An air hose, 5 mm bore × 8 mm outside, has to connect to a pump by hand, often a weak one, and come off again for packing. Design the connector on the hose's end; we need 20,000 a year.

The socket is metal and fixed. With x pointing out of it from its seating face, in mm: a rim 15 in diameter runs from x 1.4 to 2.3, with a 0.5 mm chamfer on its front edge, and behind it is a neck of 13, down to the case wall at x 0. The bore is 7.5, smooth, 7 deep below the seating face, with a 1 mm lead-in at the mouth.

Air is between −60 and 90 kPa, so it pushes the connector out with 44 mm² × 0.09 = 4 N. It must stay tight in both directions, and a weak hand must be able to free it without tools. The socket's axis is 22 mm above the table at the case wall, and slopes 6° down from there outward.

Acetal suits a catch that flexes at every use, and moulding makes body, barb and two spring arms in one piece. The arms lie in the parting, with a core from each end for the air way.

A 7.3 mm nose enters the bore and carries a 5 × 1.5 mm O-ring in a 5 mm groove. The ring has 1.25 mm of room, so it is squeezed by 17% and seals against pressure and vacuum.

Each arm rocks on a 1.2 mm web. Its hook drops 0.6 mm behind the rim, and a pinch on the grooved tail lifts it. A lug under the tail stops it after 1.3 mm, so a hard squeeze can't overbend the web. I estimate a 6 N pinch to open and at least 9 N of hold against the 4 N of air; both are to be tested. The hook's holding face slopes, so a firm pull also frees it. Across the arms it measures 18.6 mm, clear of the table.

CAD program (build123d, mm):

```python
"""Hose plug. The nose carries the O-ring, and the collar seats on the socket. Each arm is a rocker, with a hook in front and a grooved tail behind."""

import math
from build123d import *

HOSE = (5, 8)
BARB_L = 7
BARB_SHANK = 0.2
BARB_WALL = 0.95
PIN_TAPER = 0.07
BARB_CREST, BARB_LEAD = 0.48, (1, 0.15)  # the crest, as a share of the tube's wall; the nose: its length, and how far it ends inside the bore
ROOT_R = 0.6
PORT_D = 15
PORT_T = 2.3
PORT_BORE = 7.5
PORT_DEEP = 7
PORT_NECK = (13, 1.4)
ORING_X = -3.5
ORING_GROOVE = (5, 2)
PLUG_GRIP_D, PLUG_GRIP_L, PLUG_BORE, PLUG_PLAY = 9, 16.5, 2.3, 0.2
ARM_T, ARM_W, ARM_PIVOT, ARM_WEB, ARM_END, HOOK, HOOK_RAMP, HOOK_NOSE = 1.7, 6, 9.5, 1.2, 24, 0.6, 50, 0.4
ARM_STOP, ARM_TRAVEL, ARM_GROOVES, GROOVE_R = 1.5, 1.3, (16, 18, 20, 22), 0.5  # a lug under each tail ends its travel


def outline(corners):
    """A face through corners (x, y) or (x, y, radius)."""
    points, ends = [Vector(c[0], c[1]) for c in corners], []
    for k, (corner, p) in enumerate(zip(corners, points)):
        back, on = (points[k - 1] - p).normalized(), (points[(k + 1) % len(points)] - p).normalized()
        r, half = corner[2] if len(corner) > 2 else 0, math.radians(back.get_angle(on)) / 2
        ends.append((p + back * (r / math.tan(half)), p + (back + on).normalized() * (r / math.sin(half) - r), p + on * (r / math.tan(half))) if r else (p, None, p))
    edges = []
    for (a, middle, b), following in zip(ends, [*ends[1:], ends[0]]):
        edges += [Edge.make_three_point_arc(a, middle, b)] if middle else []
        edges += [Edge.make_line(b, following[0])] if (following[0] - b).length > 1e-5 else []
    return Face(Wire(edges))


DRAFT = 1


def lathe(points):
    """A round piece about x, from its half section (x, radius)."""
    with BuildPart() as piece:
        with BuildSketch():
            Polygon(*points, align=None)
        revolve(axis=Axis.X)
    return piece.part


def barb(x, tube, way=1, length=BARB_L):
    """The half section of a barb from its shoulder at x to its tip, which is smaller than the tube's bore."""
    shank, crest, tip = tube[0] / 2 + BARB_SHANK, x + way * length * 0.55, x + way * length
    return [(x, shank), (crest, shank), (crest, tube[0] / 2 + BARB_CREST * (tube[1] - tube[0]) / 2), (tip - way * BARB_LEAD[0], shank), (tip, tube[0] / 2 - BARB_LEAD[1])]


def passage(tube):
    return tube[0] / 2 + BARB_SHANK - BARB_WALL


nose, tip, groove, shoulder = (PORT_BORE - PLUG_PLAY) / 2, 0.5 - PORT_DEEP, ORING_GROOVE[1] / 2, PORT_T + PLUG_GRIP_L
inner, hook, heel, grip = (PORT_D + PLUG_PLAY) / 2, PORT_D / 2 - HOOK, PORT_NECK[1], PLUG_GRIP_D / 2
body = lathe([(tip, PLUG_BORE / 2), (tip, nose - 0.5), (tip + 0.8, nose), (ORING_X - groove, nose), (ORING_X - groove, ORING_GROOVE[0] / 2), (ORING_X + groove, ORING_GROOVE[0] / 2), (ORING_X + groove, nose),
              (PORT_T, nose), (PORT_T, inner - ARM_TRAVEL), (PORT_T + 1.5, inner - ARM_TRAVEL), (PORT_T + 2.5, grip), (shoulder, grip), *barb(shoulder, HOSE),
              (shoulder + BARB_L, passage(HOSE)), (PORT_T, passage(HOSE) - 0.2), (0, PLUG_BORE / 2 - PIN_TAPER)])
front, rear, stop = ARM_PIVOT - ARM_WEB / 2, ARM_PIVOT + ARM_WEB / 2, grip + ARM_TRAVEL
arm = outline([(ARM_END, inner, 0.5), (ARM_END, inner + ARM_T, 0.5), (PLUG_PLAY, inner + ARM_T, 0.5), (PLUG_PLAY, hook + HOOK_NOSE), (PLUG_PLAY + HOOK_NOSE, hook),
               (heel - (inner - hook) / math.tan(math.radians(HOOK_RAMP)), hook), (heel, inner), (front, inner, ROOT_R), (front, grip - 1.5), (rear, grip - 1.5), (rear, inner, ROOT_R),
               (shoulder - ARM_STOP, inner), (shoulder - ARM_STOP, stop), (shoulder, stop), (shoulder, inner)])
with BuildPart() as plug:
    add(body)
    with BuildSketch():
        add([arm, arm.mirror(Plane.XZ)])
        with Locations([(x, side * (inner + ARM_T + GROOVE_R / 3)) for x in ARM_GROOVES for side in (1, -1)]):
            Circle(GROOVE_R, mode=Mode.SUBTRACT)
    extrude(amount=ARM_W / 2, both=True, taper=DRAFT / 2)

result = plug.part
```
